- The upper surface of a drone's left inner wing, from 106 to 819.7 mm left of the centre plane.
- Datum: leading edge and chord plane. Chord 265.5 mm at the root and 208.4 mm at the outer end, with a straight taper.
- Profile: the four-digit thickness curve, 9.5% of the chord above the chord plane, with 1.3 mm added in proportion toward the trailing edge.
- Inside it are foam cores and three ribs, whose faces lie 1.34 mm below the outer surface. Only the boom rib, from 482 to 518 mm, does not taper: toward its inboard end its face lies up to 1.9 mm below.
- It meets the lower skin at the chord plane, at nose and trailing edge, with a 0.16 mm glue line.
- Nothing passes through this surface.
- Air load: about 800 Pa at 3.5 g.
- Outdoors in sun, -10 to 45 °C. A spare must match the old shape.
- 80 a year.

This skin gives the wing its shape, while the foam behind it carries the pressure: 800 Pa is under 0.001 MPa on the glue. So it can be thin, and what counts is an exact outside that repeats.

I form it from ASA sheet, which stands sunlight. The tool is hollow, so the outer face lies against it and copies it, whatever the sheet's thickness does. The half-profile opens toward the chord plane and is only about 26 mm deep at the root, so it leaves the tool freely.

The wall is 1.14 mm, which leaves 0.2 mm for glue over cores and ribs. Over the boom rib the gap widens to about 0.8 mm at the inboard rear corner, so the glue there must be one that fills gaps. Along the trailing edge the skin turns in to a flat heel, which gives the lower skin something to bond to. At the nose it ends square on the seam.

From -10 to 45 °C it grows about 3.5 mm in length, so only parts that may move with it should be bonded to it.

CAD program (CadQuery, mm):

```python
"""Left inner upper skin.

x runs from the centre plane to the right wing, y aft from the leading edge, z down from the chord plane: this skin lies at -x and -z.
"""

import math
import cadquery as cq

SEAM = 0.08  # half the glue line between two formed halves
ROOT_X, JOINT_X = 106, 820
ROOT_CHORD, TAPER = 266, 0.08  # at x = 100; chord lost per mm of span
UPPER, EDGE = (0.095, 0), 1.3  # depth / chord and fullness of the nose; half the trailing edge
SKIN = 1.14


def depth_at(s, length, shape, edge):
    """Height of an airfoil's surface over its chord, at the share s of it."""
    naca = 2.969 * math.sqrt(s) - 1.26 * s - 3.516 * s ** 2 + 2.843 * s ** 3 - 1.036 * s ** 4
    return shape[0] * length * naca * (1 + shape[1] * (1 - s) ** 6) + edge * s


def surface(length, shape, edge, side, inset=0, end=1, start=0):
    """Points (y, z) on one side of an airfoil, from its nose to the share end of its chord."""
    points = [(inset, side * start)]
    for k in range(1, 13):
        s = end * (k / 12) ** 2
        slope = (depth_at(s + 1e-5, length, shape, edge) - depth_at(s - 1e-5, length, shape, edge)) / (2e-5 * length)
        normal = inset / math.hypot(1, slope)
        points.append((s * length + normal * slope * (k < 12), side * (depth_at(s, length, shape, edge) - normal)))
    return points


def chord(x):
    return ROOT_CHORD - TAPER * (abs(x) - 100)


INNER_SPAN = (ROOT_X, JOINT_X - 0.3)


def skin_section(x, side):
    """The closed outline of a formed skin at x."""
    length = chord(x)
    outside, inside = (surface(length, UPPER, EDGE, side, inset, 1 - inset / length, start=SEAM) for inset in (0, SKIN))
    return (
        cq.Workplane("YZ", origin=(x, 0, 0))
        .spline(outside, parameters=list(range(13)))
        .lineTo(length, side * SEAM)
        .lineTo(length - SKIN, side * SEAM)
        .lineTo(*inside[-1])
        .spline(inside[::-1], parameters=list(range(13)))
        .close()
        .val()
    )


side = -1
hand = -1

result = cq.Workplane(obj=cq.Solid.makeLoft([skin_section(hand * x, side) for x in INNER_SPAN], True))
```
